- Closes the tail of a hand-held battery handle and keeps a spring pressed on the parts inside. It comes off by hand for service.
- Datum: the handle tube's end face, outward positive. The tube is 40 mm outside, with an internal M36 × 1 thread from -9 to 0.
- A plastic hood inside is 31.4 mm across and ends at +3. Below -7.8 it widens, so the cap must stop short of that.
- A wave spring washer, 32 mm outside and 25.2 inside, clings in a 32 mm bore and sits on the hood's end. It is 3.8 mm high when free, has a rate of 50 N/mm and should press with about 90 N.
- Indoor use, bare hands, occasional drops.
- 250 a year.

The spring sets the one depth that matters. For 90 N it must be squeezed by 90 / 50 = 1.8 mm, to 2 mm high, so the cap's floor lies at +5. A shoulder stops on the tube's end face, which makes that depth independent of how hard the cap is tightened.

I turn it from 6061-T6 bar and anodise it black. The outside is 40 mm, flush with the tube, and the end's edge has a 4 mm radius for the palm. The floor is 3 mm thick.

The M36 × 1 thread ends at -7, clear of the hood's wider part. A 2 mm relief behind the shoulder lets the threading tool run out. Over the 32 mm bore it leaves a 1.3 mm wall, the thinnest in the part, and that wall carries only the spring and the tightening.

CAD program (CadQuery, mm):

```python
"""Tail cap, turned about x. The tube's end face, the brief's datum, lies at x = 261, and +x points outward."""

import math
import cadquery as cq

TUBE_THREAD = 36
TUBE_X = (54, 261)
GRIP_D = 40
CAP_END = 269
CAP_EDGE_R = 4
RELIEF = 2
RELIEF_DEPTH = 0.7
CAP_NOSE = 254
CAP_BORE = 32
CAP_FLOOR = 266


def male_thread(d, shoulder, end):
    """From a shoulder through the relief to the chamfered end of a fine thread."""
    way, root = math.copysign(1, end - shoulder), d / 2 - RELIEF_DEPTH
    return [(shoulder, root), (shoulder + way * RELIEF, root), (shoulder + way * RELIEF, d / 2), (end - way * 0.7, d / 2), (end, d / 2 - 0.7)]


CAP_OUTSIDE = [(CAP_END, GRIP_D / 2), (TUBE_X[1] + 0.4, GRIP_D / 2), (TUBE_X[1], GRIP_D / 2 - 0.4)]
CAP_ROOM = [(CAP_NOSE, CAP_BORE / 2), (CAP_FLOOR, CAP_BORE / 2)]

cap = (
    cq.Workplane("XY")
    .polyline([(CAP_END, 0), *CAP_OUTSIDE, *male_thread(TUBE_THREAD, TUBE_X[1], CAP_NOSE), *CAP_ROOM, (CAP_ROOM[1][0], 0)])
    .close()
    .revolve(360, (0, 0, 0), (1, 0, 0))
    .faces(">X")
    .edges()
    .fillet(CAP_EDGE_R)
)

result = cap
```
